End plate of a servo motor's rotor, from which metal is removed to balance it at 2,500 rpm.
- Datum: shaft axis and the end of the rotor core.
- Shaft seat: 28.05 mm; the plate must stay put without a key.
- Magnets: a ring 60 mm across, ending within 0.5 mm of the core's end, with north and south poles side by side. The plate must not bridge them magnetically.
- A glass tape wrap runs over magnets and plates alike. The stator bore is 61.5 mm.
- The nearest fixed parts stand 7 mm beyond the core's end.
- Rotor temperature above 100 °C.
- 8,000 a year.

Steel here would short the flux from one magnet to the next, so the plate is aluminium, 5052-H32. It is a plain ring: blanked from sheet, with the bore then turned to 28 mm, because a pierced edge is too rough for a press fit of 0.05 mm.

The rim is 60 mm, flush with the magnets, so the tape runs straight across and there is metal to cut at a large radius. A flat-bottomed 6 mm hole 2 mm deep at 25 mm radius removes 0.15 g, which corrects 3.8 g mm.

At 3 mm thick it takes such cuts without being pierced, and leaves 4 mm to the nearest fixed part. They must be made with an end mill: at the same depth, the point of a 118° drill would reach 3.8 mm and go through into the rotor.

CAD program (OpenSCAD, mm):

```openscad
// Balance plate.

$fn = 96;

ROTOR_D = 60;
ROTOR_BORE = 28;
PLATE_T = 3;

eps = 0.01;

module ring(bore, outside, height) {
    difference() {
        cylinder(d = outside, h = height);
        translate([0, 0, -eps])
            cylinder(d = bore, h = height + 2 * eps);
    }
}

ring(ROTOR_BORE, ROTOR_D, PLATE_T);
```
